Each pole of a two-pole breaker is switched by a toggle that a finger moves through a shared tie bar. Datum: the toggle's shaft axis at OFF; x across the pole from its middle, y along the breaker, z to the front; angles run from +y towards +z.
- Turn on a 2 mm shaft between faces at x ±5.1 mm.
- Point at 48° when OFF and swing 88° to ON.
- Stop at OFF on the case front, z 2.4 mm, from y 6.55 outward. Stop at ON under a ledge at z −3.6 mm, from y 6.6 outward.
- Drive a 1.5 mm wire link at 5 mm radius, 124°; its leg enters from +x and ends at x 1.3.
- House a return spring 5.7 mm across, 4.7 inside, round the shaft. Its moving leg, at x −0.9, leaves the coil at 135°, runs 4.7 mm towards 225° and pushes the toggle to OFF.
- Carry the snapped-on tie bar, which reaches from 7.7 to 15.3 mm radius. Up to 40 N may fall on one toggle.
- Flame-retardant, −25 to +60 °C, 10,000 operations.
- 1,000,000 a year.

The toggle combines a bearing, a crank, a spring housing and two stops, so I mould it in one piece of flame-retardant PA6.

A drum 13 mm across and 9.8 mm wide turns between the case faces with 0.2 mm on each side. It is hollow: the ring-shaped pocket takes the return spring and leaves a rim of 1.0 to 1.8 mm instead of a thick lump that would sink. A spoke across the pocket carries the link's hole.

The lever is 3.3 mm thick. Notches 0.35 mm deep on both faces hold the tie bar's barbs, and they make the weakest section, about 2.5 mm thick. With 40 N at the bar's outer end it sees 40 × 7.6 / 10.3 = 30 MPa, which PA6 bears for a short push.

Two lugs on the drum set the 88° swing. One lands on the case front at OFF, and the other comes up under the ledge at ON. The link and its crank thus don't have to act as stops.

The model, in build123d:

```python
"""Handle."""

from contextlib import contextmanager
from math import cos, radians, sin
from build123d import *

CUT = Mode.SUBTRACT
DRAFT = 0.5
PLAY = 0.1
RUN = 0.15
TOP = 65
RIVETS = [(s * y, z) for y, z in [(18.7, 61.6), (25.8, 41.5), (35, 13)] for s in (-1, 1)]
RIVET_BOSS = 2.6
BOSS_D = 4.2
SHAFT_D = 2
HANDLE, LEVER_ANGLE, SWING = (9.5, 62.6), 48, 88
DRUM_R, DRUM_W, LEVER_T, LEVER_L = 6.5, 9.8, 3.3, 13.4
SNAP_AT, SNAP = 8.6, 0.35
TIE_FROM = 7.7
CRANK, CRANK_ANGLE, LINK_D, LINK_X, LINK_LEG = 5, 124, 1.5, 6.2, 4.9
HANDLE_SPRING = (0.5, 2.6, 0.6, 2745, 9, 4.7)


def at_angle(radius, angle, about=(0, 0)):
    return about[0] + radius * cos(radians(angle)), about[1] + radius * sin(radians(angle))


CRANK_PIN = at_angle(CRANK, CRANK_ANGLE)


@contextmanager
def layer(start, end, mode=Mode.ADD, true_at=None, plane=Plane.YZ, angle=DRAFT):
    """Sketch on the plane, extruded from start to end; it narrows that way by the draft angle."""
    with BuildSketch(plane.offset(start), mode=Mode.PRIVATE) as profile:
        yield profile
    neutral = Plane(plane.offset(start if true_at is None else true_at).origin, z_dir=plane.z_dir * (end - start))
    solids = extrude(profile.sketch, end - start, mode=Mode.PRIVATE).solids()
    add([s.draft(s.faces() - s.faces().filter_by(plane), neutral, angle) if angle else s for s in solids], mode=mode)


def boxes(*spans, radius=0, mode=Mode.ADD):
    for y0, z0, y1, z1 in spans:
        with Locations(((y0 + y1) / 2, (z0 + z1) / 2)):
            size = abs(y1 - y0), abs(z1 - z0)
            RectangleRounded(*size, radius, mode=mode) if radius else Rectangle(*size, mode=mode)


def discs(diameter, *centres, mode=Mode.ADD):
    with Locations(*centres or [(0, 0)]):
        Circle(diameter / 2, mode=mode)


wire, radius, _, wound, _, leg = HANDLE_SPRING
with BuildPart() as handle:
    with layer(-DRUM_W / 2, DRUM_W / 2):
        Circle(DRUM_R)
        Polygon(*[at_angle(r, a) for r, a in [(6.6, 120), (6.15, 116), (6.6, 112), (6.6, 106), (6.1, 102), (6.1, 60), (9, 60), (9, 120)]], align=None, mode=CUT)
        Polygon((5, TOP - HANDLE[1]), (7.4, TOP - HANDLE[1]), at_angle(7.2, 38), at_angle(5, 38), align=None)  # OFF stop
        with Locations(Rot(Z=-SWING)):
            under_boss = RIVETS[1][1] - RIVET_BOSS - HANDLE[1]
            boxes((3, under_boss - 2.4, 7.8, under_boss))  # ON stop
        with Locations(Rot(Z=LEVER_ANGLE)):
            boxes((0, -LEVER_T / 2, LEVER_L, LEVER_T / 2), radius=0.6)
            boxes(*[(TIE_FROM, s * (LEVER_T / 2 - SNAP), SNAP_AT + PLAY / 2, s * (LEVER_T / 2 + PLAY)) for s in (-1, 1)], mode=CUT)
    with layer(-DRUM_W / 2, DRUM_W / 2 - 1.5, CUT):  # room for the spring
        Circle(4.7)
        discs(BOSS_D, mode=CUT)
    with layer(DRUM_W / 2 - 1, 0), Locations(Rot(Z=CRANK_ANGLE)):  # spoke that takes the link
        boxes((1, -1.7, CRANK + 1, 1.7))
    with layer(-DRUM_W / 2, -0.2, CUT, true_at=-0.7), Locations(Rot(Z=wound - 90)):
        boxes((radius - 0.8, 2, radius + wire / 2, leg + 0.2))
    with layer(DRUM_W / 2, -DRUM_W / 2, CUT, angle=0):
        discs(SHAFT_D + RUN)
    with layer(DRUM_W / 2, LINK_X - LINK_LEG - 0.3, CUT, angle=0):
        discs(LINK_D + RUN, CRANK_PIN)

result = handle.part
```
